Two closed shelves on the foot of a travelling bridge each hold an air pad that lifts the bridge off its rail. Design the front wall of the right-hand one.
- Datum: the shelf's left end, and the upper face of its sole.
- Length between the end supports: 705. Height from the sole to the top plate's underside: 155.1.
- The pad hangs from a vertical screw 495 from the left end, a short way behind this wall. The screw's upper end is 67 above the sole.
- A fitter sets that screw with a long key from above, and must see the key enter it.
- Load: assume the pad's 11.6 kN, upward at the screw, falls on this wall alone.
- Yearly need: four.

Standing on edge, a plain plate makes a good beam, and it also closes the shelf into a box. Taken as simply supported, it sees 11,600 x 495 x 210 / 705 = 1.71 kN m at the screw. With 9.53 S235 plate the section modulus is 9.53 x 155.1² / 6 = 38,200 mm³, which gives 45 MPa.

The fitter looks through a 26 hole straight in front of the screw. I put it at mid-height, 77.5 above the sole, so it spans 64.5 to 90.5 and shows the screw's end with the key above it. Bending stress is zero at mid-height, so the hole takes only (26 / 155)³, or half a percent, off the stiffness. The plate is cut in one pass and welded in.

CAD program (FreeCAD, mm):

```python
"""Right shelf front."""

import FreeCAD as App
import Part
from FreeCAD import Vector

PLATE = 9.53
SEAT = 25.4
FOOT_X0 = -960
FOOT_X1 = 1330
ARM_W = 280
ARMS = (FOOT_X0 + ARM_W / 2, FOOT_X1 - ARM_W / 2)
SHELF_X1 = FOOT_X1 - ARM_W
SOLE_Z = 1420
SHELF_Z = 1610
SHELF_IN = SHELF_Z - PLATE - SOLE_Z - SEAT
LIFT_X = (ARMS[0], -535, 840, ARMS[1])
POST_X0 = 345

length = SHELF_X1 - POST_X0
sight_hole = LIFT_X[2] - POST_X0

plate = Part.makeBox(length, SHELF_IN, PLATE)
hole = Part.makeCylinder(26 / 2, PLATE + 2, Vector(sight_hole, SHELF_IN / 2, -1))

result = plate.cut(hole)
Part.show(result)
```
